The front of our underwater vehicle needs a streamlined cover that floods. Measure forward from its seating face on a 200 mm hull. It fits over an aluminium boss 179.5 mm across and 16 mm long, with four M4 threads 7 mm forward, on the diagonals.

Inside, an instrument up to 66 mm across looks straight down, centred 51 mm forward. With its bracket it reaches 84 mm forward and stays within 72 mm of the axis. An M8 × 50 eye bolt with 24 mm washers, each 2 mm thick, and a 9.2 mm lock nut goes through the tip on the axis, for a 500 N tow.

Water must run in and out quickly, and air must escape both when the vehicle lies level and when it stands nose up. Sea water is 0 to 30 °C, and assembly is at about 20 °C. Twelve a year.

Because the cap floods, it carries no sea pressure and can be plastic. At twelve a year I turn it from black acetal, which does not corrode, and mill the opening.

The bore is 180 mm, 0.5 mm over the boss. Cooling by 20 °C shrinks acetal about 0.3 mm more than aluminium, so the cap still comes off. The side wall is 10 mm thick and takes countersunk M4 screws.

The cap is 150 mm long and hollow to 122 mm, which leaves a solid 28 mm tip for the eye. The bolt's end then reaches back to 102 mm, 18 mm clear of the instrument. Under the washer, 500 N gives 1.3 MPa.

One 76 mm opening, centred 51 mm forward, serves as the instrument's view, flood hole and drain. A 4 mm hole on top vents the cap when level, and a 3 mm hole in the tip vents it when upright.

The model, in OpenSCAD:

```openscad
// Nose cap.

$fn = 96;
SKIN_FN = 360;  // facets round the hull
ARC_STEPS = 64;
eps = 0.1;

HULL_D = 200;
HULL_R = HULL_D / 2;
FLANGE_T = 3;
EDGE = 0.5;
SPIGOT_L = 35;
DIAGONALS = [for (k = [0:3]) 45 + 90 * k];
BULKHEAD_T = 14;
PAYLOAD_REACH = 75;
WINDOW_D = 76;  // under the instrument; it also floods the cap
WINDOW_DEPTH = 34;
CLEAR_4 = 4.5;
CLEAR_8 = 8.4;
SINK_4 = 9.6;
CAP_WALL = 10;
CAP_ROW = 7;
CAP_L = 150;
NOSE_FORM = [12, 160, 62];  // straight skirt, side radius, tip radius
CAP_ROOM = 122;
NOSE_VENT_D = 4;  // lets the air out when it lies level
NOSE_VENT_Z = 21;
TIP_VENT_D = 3;  // under the eye: lets the air out when it stands on its tail
TIP_VENT_R = 14;

BOW_FLOOR = BULKHEAD_T - SPIGOT_L;
WINDOW_Z = BOW_FLOOR + PAYLOAD_REACH - FLANGE_T;


// A place on a round piece, facing outward; the angle counts from its top, +y.
module around(z, r, angle) {
    rotate([0, 0, angle]) translate([0, r, z]) rotate([-90, 0, 0]) children();
}

// A hole down along -z.
module hole(d, depth) {
    translate([0, 0, -depth]) cylinder(d = d, h = depth + eps);
}

module countersunk(clear, sink, depth) {
    hole(clear, depth);
    translate([0, 0, -sink / 2])
        cylinder(r1 = 0, r2 = sink / 2 + eps, h = sink / 2 + eps);
}

// Points of an arc, without its first.
function arc(centre, r, from, to) = [
    for (i = [1:ARC_STEPS])
        let (a = from + (to - from) * i / ARC_STEPS)
        centre + r * [cos(a), sin(a)]
];

// The broken edge between an end face and the hull's skin.
function rim(z, way) = [[HULL_R - EDGE, z], [HULL_R, z + way * EDGE]];

// Two tangent arcs, from a cap's skirt to its tip.
function dome(form) =
    let (
        skirt = form[0], side_r = form[1], tip_r = form[2],
        rise = sqrt(pow(side_r - tip_r, 2) - pow(side_r - HULL_R, 2)),
        knee = atan2(rise, side_r - HULL_R)
    )
    concat(
        [[HULL_R, skirt]],
        arc([HULL_R - side_r, skirt], side_r, 0, knee),
        arc([0, skirt + rise], tip_r, knee, asin((CAP_L - skirt - rise) / tip_r))
    );

// Outline of a cap's hollow, from its mouth to its floor.
function cap_room(form) =
    let (skirt = form[0], bore = HULL_R - CAP_WALL, r = form[1] - CAP_WALL)
    concat(
        [[bore + 1 + eps, -eps], [bore, 1], [bore, skirt]],
        arc([bore - r, skirt], r, 0, asin((CAP_ROOM - skirt) / r)),
        [[0, CAP_ROOM]]
    );

module end_cap(form) {
    difference() {
        rotate_extrude($fn = SKIN_FN)
            difference() {
                polygon(concat([[0, 0]], rim(0, 1), dome(form), [[0, CAP_L]]));
                polygon(concat([[0, -eps]], cap_room(form)));
            }
        for (a = DIAGONALS)
            around(CAP_ROW, HULL_R, a) countersunk(CLEAR_4, SINK_4, CAP_WALL + 2);
    }
}


difference() {
    end_cap(NOSE_FORM);
    translate([0, 0, CAP_L]) hole(CLEAR_8, CAP_L - CAP_ROOM + 1);
    around(NOSE_VENT_Z, HULL_R, 0) hole(NOSE_VENT_D, CAP_WALL + 2);
    translate([0, -TIP_VENT_R, CAP_L]) hole(TIP_VENT_D, CAP_L - CAP_ROOM + 1);
    around(WINDOW_Z, HULL_R, 180) hole(WINDOW_D, WINDOW_DEPTH, $fn = 180);
}
```
